A gear reducer carries its motor on this part, which also holds the input shaft's bearings. All z distances run back from the motor's mounting face.

- Motor: 250 mm flange, 180 mm spigot 4 mm high, four M12 bolts on 215 mm at 45 degrees; 300 N weight.
- Input shaft: two bearings, 68 mm outside and 15 wide, at z 25 to 40 and 72 to 87, held endwise. The rear one carries 1.5 kN, twice that at starts. A 72 x 7 mm shaft seal sits from z 10.
- Housing: face at z 27, bore 155 H8 at least 13 mm deep, four M8 threads on 230 mm at 12, 3, 6 and 9 o'clock. The joint must hold oil.
- A gear turns from z 93 on.
- Oil stands 27 mm below the axis and must reach both bearings; warm air must escape from the gear room.
- The whole reducer must stay under 30 kg.
- 4,000 a year.

With a mass limit and 4,000 a year, I choose a die casting in aluminium: thin walls and ribs, with bosses and hole cores formed in the die. The dish is 4 mm thick, and eight ribs tie the hub to the ring round the motor's spigot.

The hub holds both bearings in one 68 mm bore between a rear shoulder and a circlip groove, and ends at z 90, 3 mm short of the gear. A 12 mm hole through its lower wall, between the bearings, lets oil in; one above catches splash.

The motor bolts thread into bosses 27 mm deep and fill about 21 mm of them, as aluminium threads need length. Behind, a turned spigot with 0.06 mm of play centres the part in the housing and carries an O-ring groove. A well in the back leads through a radial tube to an M8 thread for a breather. The fitting faces, grooves, holes and threads are machined.

The model, in CadQuery:

```python
"""Motor adapter."""

from math import cos, radians, sin, tan
import cadquery as cq

SEAT_PLAY, END_PLAY = 0.01, 0.1  # outer rings slide in their bores, H6 in iron and J7 in aluminium; shims set the end play
BEARINGS = {6008: (40, 68, 15), 6204: (20, 47, 14), 6304: (20, 52, 15), 6207: (35, 72, 17), 6208: (40, 80, 18)}  # ISO 15: bore, outside, width
SEATS = {number: outside + SEAT_PLAY for number, (_, outside, _) in BEARINGS.items()}
CLIPS = {20: (19, 1.3, 1.2, 2.6), 35: (33, 1.6, 1.5, 3.9), 40: (37.5, 1.85, 1.75, 4.4),  # DIN 471 and 472: groove, its width, thickness, depth
         52: (55, 2.15, 2, 4.7), 68: (71, 2.65, 2.5, 6.1), 80: (83.5, 2.65, 2.5, 7)}
INPUT_SEAL = (40, 72, 7)
BORE_LEAD = 1
SHIM = 0.5
PORT_D, PORT_PITCH = 13.16, 1.337  # Rp 1/4
PITCH = {6: 1, 8: 1.25, 12: 1.75, PORT_D: PORT_PITCH}
INPUT_BEARING_Z = (25, 72)
FLANGE_D, RECESS_D, RECESS_DEPTH, BOLT_CIRCLE, BOLT_D = 250, 180.07, 4.5, 215, 12
RIM_WALL, RIM_Z, RING_WALL, DISH_WALL, RIB = 5.5, 15.5, 2.8, 4, 2.5
LEDGE_R, STEP_R, TROUGH_Z, FLOOR_Z = 104, 72.5, 23, 36
HUB_R, HUB_LIP_R, HUB_Z, RIB_Z = 40, 38.5, 10, 12.5
SCREW_CIRCLE = 230
SCREW_CLEAR = 9
SCREW_BOSS_D = 21
COUNTERBORE_D = 15
SCREW_SEAT_Z = 10
BOLT_BOSS_D = 20
HOLE_R, HOLE_D, HOLE_BOSS_D, BULGE_D = 86, 7, 11, 24
PAD_D, PAD_DRAFT, RIB_PAD_R, RING_PAD_R, HUB_PAD_R = 6.5, 0.6, 70, 95.5, 39
RING_PAD_ANGLES, HUB_PAD_ANGLES = (22.5, 67.5, 157.5, 202.5, 247.5, 292.5, 337.5), (22.5, 90, 157.5, 202.5, 270, 337.5)
QUARTERS, DIAGONALS, EIGHTHS = range(0, 360, 90), range(45, 360, 90), range(0, 360, 45)
VENT_ANGLE, VENT_Z, VENT_D, VENT_THREAD = 112.5, 11.5, 13, 8
VENT_END_R, VENT_BOSS_R, VENT_BOSS_D, VENT_FACE_R = 57, 109, 16, 125.5
VENT_THREAD_DEPTH = 12
VENT_WELL_R = (59.5, 73)
VENT_SLOT = 8
JOINT_Z, SPIGOT_Z, SPIGOT_D, SPIGOT_PLAY = TROUGH_Z + DISH_WALL, FLOOR_Z + DISH_WALL, 155, 0.06  # H8/h7
O_RING_Z, O_RING_GROOVE = 33.5, (151, 3.15)
O_RING_SPAN = (O_RING_Z - O_RING_GROOVE[1] / 2, O_RING_Z + O_RING_GROOVE[1] / 2)
HUB_SHOULDER_Z = INPUT_BEARING_Z[1] + BEARINGS[6008][2]
HUB_END_Z, HUB_SHOULDER_D = HUB_SHOULDER_Z + 3, 62
OIL_HOLE_D, OIL_HOLE_Z = 12, (INPUT_BEARING_Z[0] + HUB_SHOULDER_Z) / 2  # between the bearings: the lower hole lies in the sump, the upper one catches splash
DIE_DRAFT, DIE_STOCK = 1.5, 0.5
INPUT_CLIP = (68, INPUT_BEARING_Z[0] - END_PLAY - SHIM, -1)


def lean(depth, angle=DIE_DRAFT):
    return abs(depth) * tan(radians(angle))


def revolved(points):
    """A solid about z from (r, z) or (r, z, corner radius)."""
    outline = [point[:2] for point in points]
    section = cq.Sketch().polygon([*outline, outline[0]])
    for r, z, radius in (point for point in points if len(point) == 3):
        section = section.vertices(cq.selectors.NearestToPointSelector((r, z, 0))).fillet(radius).reset()
    return cq.Workplane("XZ").placeSketch(section).revolve(360, (0, 0, 0), (0, 1, 0))


def around(body, radius, angles):
    """Copies of a body on a circle about z, each turned to its angle."""
    body = body.translate((radius, 0, 0))
    return cq.Workplane().newObject([body.rotate((0, 0, 0), (0, 0, 1), angle).val() for angle in angles])


def tube(bore, d, z0, z1):
    return revolved([(bore / 2, z0), (d / 2, z0), (d / 2, z1), (bore / 2, z1)])


def boss(d, tip, root, angle=DIE_DRAFT):
    """A drafted boss or core pin, d across at its tip."""
    return revolved([(0, tip), (d / 2, tip), (d / 2 + lean(root - tip, angle), root), (0, root)])


def rib(r0, r1, tip, root):
    """A drafted rib along x."""
    half = RIB / 2 + lean(root - tip)
    return (cq.Workplane("YZ", origin=(r0, 0, 0))
            .polyline([(-RIB / 2, tip), (RIB / 2, tip), (half, root), (-half, root)]).close()
            .extrude(r1 - r0))


def tapped(d, depth):
    """A blind thread from z = 0 down, drilled three pitches deeper."""
    core, floor = (d - PITCH[d]) / 2, -depth - 3 * PITCH[d]
    return revolved([(0, 0), (d / 2, 0), (d / 2, -depth), (core, -depth), (core, floor), (0, floor - core / tan(radians(59)))])


def groove(clip):
    """The groove of a clip in a bore."""
    size, face, way = clip
    groove_d, width = CLIPS[size][:2]
    return tube(0, groove_d, *sorted((face, face + way * width)))


def vent_ridge(d, r0, r1, root):
    """The vent's tube along x, with flanks that run down to root."""
    y, z = d / 2 * cos(radians(DIE_DRAFT)), VENT_Z - d / 2 * sin(radians(DIE_DRAFT))
    return (cq.Workplane("YZ", origin=(r0, 0, 0))
            .moveTo(-y, z).threePointArc((0, VENT_Z - d / 2), (y, z))
            .lineTo(y + lean(root - z), root).lineTo(-y - lean(root - z), root).close()
            .extrude(r1 - r0))


def rim_boss(circle, d):
    """Widest at the parting behind the rim; inside the trough it widens down to the floor."""
    outer = revolved([(0, -DIE_STOCK), (d / 2, -DIE_STOCK), (d / 2 + lean(RIM_Z + DIE_STOCK), RIM_Z), (d / 2, JOINT_Z + DIE_STOCK), (0, JOINT_Z + DIE_STOCK)])
    inner = boss(d, -DIE_STOCK, TROUGH_Z + 1).translate((circle / 2, 0, 0)).intersect(tube(0, 2 * LEDGE_R + 3, RIM_Z, JOINT_Z))
    return outer.translate((circle / 2, 0, 0)).union(inner)


def front_pins():
    face, back = -DIE_STOCK, JOINT_Z + DIE_STOCK
    screw = boss(COUNTERBORE_D - 1, SCREW_SEAT_Z - DIE_STOCK, face).union(boss(SCREW_CLEAR - 2, back, face))
    return [around(boss(HOLE_D - 1, TROUGH_Z, face, 2.5), HOLE_R, QUARTERS),
            around(screw, SCREW_CIRCLE / 2, QUARTERS),
            around(boss(BOLT_D - 3.5, back, face), BOLT_CIRCLE / 2, DIAGONALS)]


def back_slot(r0, r1, tip, root):
    narrowing = 2 * lean(root - tip, 1)
    return (cq.Workplane(origin=((r0 + r1) / 2, 0, tip))
            .slot2D(r1 - r0 - narrowing, VENT_SLOT - narrowing)
            .workplane(offset=root - tip).slot2D(r1 - r0, VENT_SLOT)
            .loft(ruled=True)
            .rotate((0, 0, 0), (0, 0, 1), VENT_ANGLE))


def back_pins():
    """The vent's well, and a blind slot that lightens the metal under its tube."""
    return [back_slot(*VENT_WELL_R, VENT_Z - 3, SPIGOT_Z), back_slot(SPIGOT_D / 2 + 1.2, LEDGE_R + 1, VENT_Z + 5, JOINT_Z + DIE_STOCK)]


def on_vent(body):
    """A body moved from the origin to the vent's face."""
    return cq.Workplane(obj=body.val().moved(VENT_PLANE.location))


def vent_pin():
    return on_vent(boss(5, VENT_WELL_R[1] - VENT_SLOT / 2 - VENT_FACE_R, 0, 0.65))


def adapter_casting():
    face, back, ledge = -DIE_STOCK, JOINT_Z + DIE_STOCK, RIM_Z - DISH_WALL
    rim, ring_in, ring_out = FLANGE_D / 2, RECESS_D / 2 - DIE_STOCK, RECESS_D / 2 + RING_WALL
    spigot, bore, root = SPIGOT_D / 2 + DIE_STOCK, SEATS[6008] / 2 - DIE_STOCK, TROUGH_Z + 1
    hub_front, hub_end = HUB_Z - DIE_STOCK, HUB_END_Z
    casting = revolved([
        (rim - RIM_WALL, face), (rim - lean(RIM_Z), face), (rim, RIM_Z), (LEDGE_R + DISH_WALL, RIM_Z, 1.5), (LEDGE_R + DISH_WALL - 0.5, back),
        (spigot + lean(SPIGOT_Z - back), back), (spigot, SPIGOT_Z), (HUB_R - 1, SPIGOT_Z, 1), (HUB_R - 1.6, hub_end),
        (HUB_SHOULDER_D / 2 - DIE_STOCK, hub_end), (HUB_SHOULDER_D / 2 - DIE_STOCK + 0.1, HUB_SHOULDER_Z - DIE_STOCK), (bore - 0.7, HUB_SHOULDER_Z - DIE_STOCK), (bore, hub_front + 7),
        (bore + 2, hub_front + 7), (bore + 2.2, hub_front), (HUB_LIP_R, hub_front), (HUB_LIP_R + 0.1, RIB_Z), (HUB_R, RIB_Z), (HUB_R + lean(FLOOR_Z - RIB_Z, PAD_DRAFT), FLOOR_Z, 1),
        (STEP_R - 0.5, FLOOR_Z, 3), (STEP_R, TROUGH_Z, 3), (ring_in - lean(TROUGH_Z, 1), TROUGH_Z, 1), (ring_in, face),
        (ring_out, face), (ring_out + lean(TROUGH_Z, 1), TROUGH_Z, 1), (LEDGE_R - 0.5, TROUGH_Z, 1), (LEDGE_R, ledge, 2), (rim - RIM_WALL - 0.5, ledge, 2)])
    casting = (casting
               .union(around(boss(PAD_D, face, root, PAD_DRAFT), RING_PAD_R, RING_PAD_ANGLES))
               .union(around(boss(PAD_D, RIB_Z, FLOOR_Z + 1, PAD_DRAFT), HUB_PAD_R, HUB_PAD_ANGLES)))

    # rim bosses, tied to the ring, which bulges round four spare holes
    screw_boss = (boss(BULGE_D, face, root).translate((HOLE_R, 0, 0))
                  .cut(tube(0, RECESS_D + 1, face, root))
                  .union(rib(HOLE_R + BULGE_D / 2 - 1, LEDGE_R + 3, face, root))
                  .union(rim_boss(SCREW_CIRCLE, SCREW_BOSS_D)))
    bolt_boss = (rib(ring_in + 1, rim - 2, face, ledge + 1)
                 .union(rib(ring_in + 1, LEDGE_R, face, root))
                 .union(rim_boss(BOLT_CIRCLE, BOLT_BOSS_D)))
    casting = (casting
               .union(around(screw_boss, 0, QUARTERS))
               .union(around(bolt_boss, 0, DIAGONALS))
               .cut(around(boss(BULGE_D - 2 * RING_WALL - 1, TROUGH_Z, face - 1), HOLE_R, QUARTERS))
               .union(around(boss(HOLE_BOSS_D, RIB_Z, root), HOLE_R, QUARTERS)))

    hub_rib = (rib(HUB_R - 1, ring_in + 1, RIB_Z, root)
               .union(rib(HUB_R - 1, STEP_R + 1, RIB_Z, FLOOR_Z + 1))
               .union(boss(PAD_D, RIB_Z, FLOOR_Z + 1, PAD_DRAFT).translate((RIB_PAD_R, 0, 0))))
    casting = casting.union(around(hub_rib, 0, EIGHTHS))

    vent_boss = cq.Workplane("YZ", origin=(VENT_BOSS_R, 0, VENT_Z)).circle((VENT_BOSS_D - 1) / 2).extrude(VENT_FACE_R - VENT_BOSS_R)
    vent = (vent_ridge(VENT_D, VENT_END_R - 3, STEP_R + 2, FLOOR_Z + 1)
            .cut(boss(2 * VENT_END_R - 1, FLOOR_Z + 1, 0))
            .union(vent_ridge(VENT_D, STEP_R, LEDGE_R + 2, root))
            .union(vent_ridge(VENT_D, LEDGE_R, VENT_BOSS_R + 1, RIM_Z))
            .union(vent_ridge(VENT_BOSS_D, VENT_BOSS_R, VENT_FACE_R, RIM_Z))
            .union(vent_boss))
    casting = casting.union(vent.rotate((0, 0, 0), (0, 0, 1), VENT_ANGLE))

    for pins in [*front_pins(), *back_pins(), vent_pin()]:
        casting = casting.cut(pins)
    return casting


VENT_PLANE = cq.Plane(
    origin=(VENT_FACE_R * cos(radians(VENT_ANGLE)), VENT_FACE_R * sin(radians(VENT_ANGLE)), VENT_Z),
    xDir=(-sin(radians(VENT_ANGLE)), cos(radians(VENT_ANGLE)), 0),
    normal=(cos(radians(VENT_ANGLE)), sin(radians(VENT_ANGLE)), 0))
SPIGOT_OUTLINE = [(SPIGOT_D / 2 - SPIGOT_PLAY / 2 - 1, SPIGOT_Z), (SPIGOT_D / 2 - SPIGOT_PLAY / 2, SPIGOT_Z - 1), (SPIGOT_D / 2 - SPIGOT_PLAY / 2, JOINT_Z)]
HUB_OUTLINE = [(INPUT_SEAL[1] / 2 + lean(BORE_LEAD, 30), HUB_Z), (INPUT_SEAL[1] / 2, HUB_Z + BORE_LEAD), (INPUT_SEAL[1] / 2, HUB_Z + INPUT_SEAL[2]), (SEATS[6008] / 2, HUB_Z + INPUT_SEAL[2]), (SEATS[6008] / 2, HUB_SHOULDER_Z),
               (HUB_SHOULDER_D / 2, HUB_SHOULDER_Z), (HUB_SHOULDER_D / 2, HUB_END_Z)]

front = revolved([(0, -1), (FLANGE_D, -1), (FLANGE_D, 0), (RECESS_D / 2, 0), (RECESS_D / 2, RECESS_DEPTH), (HUB_R, RECESS_DEPTH), (HUB_R, HUB_Z), *HUB_OUTLINE, (0, HUB_END_Z)])
spigot_turning = revolved([*SPIGOT_OUTLINE, (FLANGE_D, JOINT_Z), (FLANGE_D, SPIGOT_Z)])
screw_hole = tube(0, SCREW_CLEAR, 0, JOINT_Z).union(tube(0, COUNTERBORE_D, 0, SCREW_SEAT_Z))
oil_holes = cq.Workplane("XZ", origin=(0, 0, OIL_HOLE_Z)).circle(OIL_HOLE_D / 2).extrude(HUB_R, both=True)

result = (
    adapter_casting()
    .cut(front.union(groove(INPUT_CLIP)))
    .cut(spigot_turning.union(tube(O_RING_GROOVE[0], FLANGE_D, *O_RING_SPAN)))
    .cut(around(tube(0, BOLT_D, 0, JOINT_Z), BOLT_CIRCLE / 2, DIAGONALS))
    .cut(around(screw_hole, SCREW_CIRCLE / 2, QUARTERS))
    .cut(on_vent(tapped(VENT_THREAD, VENT_THREAD_DEPTH)))
    .cut(oil_holes)
)
```
